- Servo motor shaft: takes torque from the rotor core to the customer's coupling or pulley. Datum: the motor's mounting face, forward positive.
- Customer's end: 35 h6 to +79, usable for 73 mm; key 10 × 8 × 63 from the end; M12 thread.
- Seal lip: 40 mm, near +1.
- Bearings: 40 mm bore from −9 to −27, held both ways and fitted from the front; 30 mm bore from −127 to −143.
- Core: 45 mm bore, from −40 to −120, key 8 × 7 × 70, with a 3 mm ring at each end, fitted from the rear.
- Encoder: 8 mm socket, 11 mm deep, starting at −158, with an M4 screw from behind.
- Rear shield: 21 mm hole round the shaft, from −147 to −151; the shaft must not touch it.
- Loads: 57.3 N m peak; 1470 N across at +39.5; 490 N along; 3000 rpm.
- Dusty workshop, coolant.
- 10,000 a year.

The interfaces fix most diameters, so the first question is whether C45 is strong enough. The circlip groove in front of the bearing, 37.5 mm in diameter, sees 1470 · 48.5 = 71 N m of bending, or 14 MPa. Peak torque adds about 11 MPa at the keyed end, taken on 30 mm. Both are low, so only the seal track is hardened, against wear.

The shaft is turned from both ends, its keyways are milled, and its seats are ground. Run-outs 0.3 mm deep at the shoulders let the wheel clear. Grinding also needs a 60° centre at each end: a plain tapped hole, or one with a 0.5 mm chamfer at 45°, would give the grinder's centres only an edge to run on. So both holes are countersunk at 60°, to 16 mm across at the customer's end and 6 mm at the encoder's. The cones are 3.5 and 1.7 mm deep, which leaves 21.5 mm of M12 thread and 7.8 mm of M4.

A 50 mm collar does two jobs: its front face stops the 40 mm bearing, and its rear face stops the core's first ring. The core's seat is 45.06 mm, for a press fit.

The seal track is 39.96 mm, 0.05 mm less than the bearing's seat, so the bearing slides over it without marking it. At the rear a 7.98 mm stub, 10.5 mm long, centres the encoder.

The model, in OpenSCAD:

```openscad
// Shaft. Both keyways lie on +x.

$fn = 96;
eps = 0.01;

FLANGE_T = 20;
CHAMFER = 0.5;  // lead-in of seats
HOUSING_L = 127;
HOUSING_REAR = -FLANGE_T - HOUSING_L;
ENCODER_SEAT = 10;
STACK_FRONT = -40;
STACK_L = 80;
STACK_REAR = STACK_FRONT - STACK_L;
SHAFT_D = 35;
SHAFT_L = 79;
SHAFT_USABLE = 73;
SHAFT_FILLET = 1.5;
KEY_W = 10;
KEY_H = 8;
KEY_L = 63;
KEYWAY_DEPTH = 5;
KEY_PRESS = 0.03;
END_THREAD = 12;
END_THREAD_L = 25;
TRACK_D = 39.96;
FRONT_BEARING = [40, 80, 18];  // 6208
FRONT_BEARING_AT = -9;
REAR_BEARING = [30, 62, 16];  // 6206
REAR_BEARING_AT = -127;
SEAT_FIT = 0.01;
FRONT_CLIP_GROOVE = 37.5;  // DIN 471
FRONT_CLIP_SLOT = 1.85;
COLLAR_D = 50;
CORE_SEAT_D = 45;
CORE_PRESS = 0.06;
REAR_SHOULDER_D = 37;
TAIL_D = 20;
UNDERCUT_W = 2.5;  // run-out for the grinding wheel
UNDERCUT = 0.3;
CORE_KEY_W = 8;
CORE_KEY_H = 7;
CORE_KEY_L = 70;
CORE_KEYWAY_DEPTH = 4;
BALANCE_T = 3;
ENCODER_AT = HOUSING_REAR - ENCODER_SEAT;
HUB_FRONT = 1;
STUB_D = 8;
STUB_L = 10.5;
STUB_PLAY = 0.02;
CENTRE_SCREW = 4;
CENTRE_THREAD = 9.5;
END_SINK = 16;  // countersinks of 60 degrees, in which the grinder's centres run
STUB_SINK = 6;
SINK_SLOPE = sqrt(3);  // their depth over their radius
PITCH = [[2, 0.4], [3, 0.5], [4, 0.7], [8, 1.25], [12, 1.75]];  // ISO coarse threads
TAP_DRILL = [[2, 1.6], [3, 2.5], [4, 3.3], [8, 6.8], [12, 10.2]];

function xy(p) = [p[0], p[1]];
function unit(v) = v / norm(v);

// Points of the arc that rounds corner c between its neighbours p and n.
function arc(p, c, n, r) =
    let (
        u = unit(p - c),
        v = unit(n - c),
        half = acos(u * v) / 2,
        centre = c + unit(u + v) * r / sin(half),
        from = c + u * r / tan(half) - centre,
        start = atan2(from[1], from[0]),
        sweep = sign(cross(v, u)) * (180 - 2 * half),
        steps = $fn / 4
    )
    [for (i = [0:steps]) let (a = start + sweep * i / steps) centre + r * [cos(a), sin(a)]];

// A closed outline through points [a, b], or [a, b, radius] at a rounded corner.
module outline(points) {
    count = len(points);
    polygon([
        for (i = [0:count - 1])
            let (p = points[i])
            each len(p) > 2
                ? arc(xy(points[(i + count - 1) % count]), xy(p), xy(points[(i + 1) % count]), p[2])
                : [p]
    ]);
}

function drill_depth(d, thread) = thread + 2 * lookup(d, PITCH);

// The room of a blind tapped hole, from z = 0 down.
module tapped(d, thread) {
    translate([0, 0, -thread])
        cylinder(d = d, h = thread + eps);
    translate([0, 0, -drill_depth(d, thread)])
        cylinder(d = lookup(d, TAP_DRILL), h = drill_depth(d, thread) + eps);
}

// The countersink of a hole, from z = 0 down.
module countersink(d, sink) {
    depth = (sink - d) / 2 * SINK_SLOPE;
    translate([0, 0, -depth])
        cylinder(r1 = d / 2, r2 = sink / 2 + eps / SINK_SLOPE, h = depth + eps);
}

// A round-ended slot along z, centred on z = 0, from x = 0 outwards.
module keyway(length, width, height) {
    rotate([90, 0, 90])
        linear_extrude(height)
            hull()
                for (side = [-1, 1])
                    translate([0, side * (length - width) / 2])
                        circle(d = width);
}

RETAINER_AT = FRONT_BEARING_AT - FRONT_BEARING[2];

// Radius and station from the shaft's end to the encoder's stub.
function shaft_profile() =
    let (
        end = SHAFT_D / 2,
        track = TRACK_D / 2,
        front = (FRONT_BEARING[0] + SEAT_FIT) / 2,
        rear = (REAR_BEARING[0] + SEAT_FIT) / 2,
        core = (CORE_SEAT_D + CORE_PRESS) / 2,
        stub = (STUB_D - STUB_PLAY) / 2,
        step = SHAFT_L - SHAFT_USABLE,
        groove = FRONT_BEARING_AT + FRONT_CLIP_SLOT,
        collar = STACK_FRONT + BALANCE_T,
        core_end = STACK_REAR - BALANCE_T - 2,
        seat_end = REAR_BEARING_AT - REAR_BEARING[2] - 1,
        tail_end = ENCODER_AT - HUB_FRONT,
        front_cut = FRONT_BEARING[0] / 2 - UNDERCUT,
        core_cut = CORE_SEAT_D / 2 - UNDERCUT,
        rear_cut = REAR_BEARING[0] / 2 - UNDERCUT
    )
    [
        [end - 1, SHAFT_L],
        [end, SHAFT_L - 1],
        [end, step, SHAFT_FILLET],
        [TRACK_D / 2 - 0.7, step],
        [track, step - 2],
        [track, groove],
        [FRONT_CLIP_GROOVE / 2, groove],
        [FRONT_CLIP_GROOVE / 2, FRONT_BEARING_AT],
        [front, FRONT_BEARING_AT],
        [front, RETAINER_AT + UNDERCUT_W],
        [front_cut, RETAINER_AT + UNDERCUT_W - 1],
        [front_cut, RETAINER_AT, 0.5],
        [COLLAR_D / 2 - CHAMFER, RETAINER_AT],
        [COLLAR_D / 2, RETAINER_AT - CHAMFER],
        [COLLAR_D / 2, collar],
        [core_cut, collar, 0.5],
        [core_cut, collar - 0.8],
        [core, collar - 1.6],
        [core, core_end + 1.5],
        [CORE_SEAT_D / 2 - CHAMFER, core_end],
        [REAR_SHOULDER_D / 2, core_end, 1],
        [REAR_SHOULDER_D / 2, REAR_BEARING_AT],
        [rear_cut, REAR_BEARING_AT, 0.5],
        [rear_cut, REAR_BEARING_AT - UNDERCUT_W + 1],
        [rear, REAR_BEARING_AT - UNDERCUT_W],
        [rear, seat_end + 1],
        [REAR_BEARING[0] / 2 - CHAMFER, seat_end],
        [TAIL_D / 2, seat_end, 1],
        [TAIL_D / 2, tail_end + CHAMFER],
        [TAIL_D / 2 - CHAMFER, tail_end],
        [stub, tail_end, 0.4],
        [stub, tail_end - STUB_L + CHAMFER],
        [stub - CHAMFER, tail_end - STUB_L]
    ];

SHAFT_REAR = ENCODER_AT - HUB_FRONT - STUB_L;
KEYWAY_FLOOR = SHAFT_D / 2 - KEYWAY_DEPTH;
CORE_KEYWAY_FLOOR = CORE_SEAT_D / 2 - CORE_KEYWAY_DEPTH;
STACK_MIDDLE = STACK_FRONT - STACK_L / 2;

module shaft() {
    difference() {
        rotate_extrude()
            outline([[0, SHAFT_L], each shaft_profile(), [0, SHAFT_REAR]]);
        translate([KEYWAY_FLOOR, 0, SHAFT_L])
            keyway(2 * KEY_L, KEY_W - KEY_PRESS, KEY_H);
        translate([CORE_KEYWAY_FLOOR, 0, STACK_MIDDLE])
            keyway(CORE_KEY_L, CORE_KEY_W - KEY_PRESS, CORE_KEY_H);
        translate([0, 0, SHAFT_L]) {
            tapped(END_THREAD, END_THREAD_L);
            countersink(END_THREAD, END_SINK);
        }
        translate([0, 0, SHAFT_REAR])
            rotate([180, 0, 0]) {
                tapped(CENTRE_SCREW, CENTRE_THREAD);
                countersink(CENTRE_SCREW, STUB_SINK);
            }
    }
}

shaft();
```
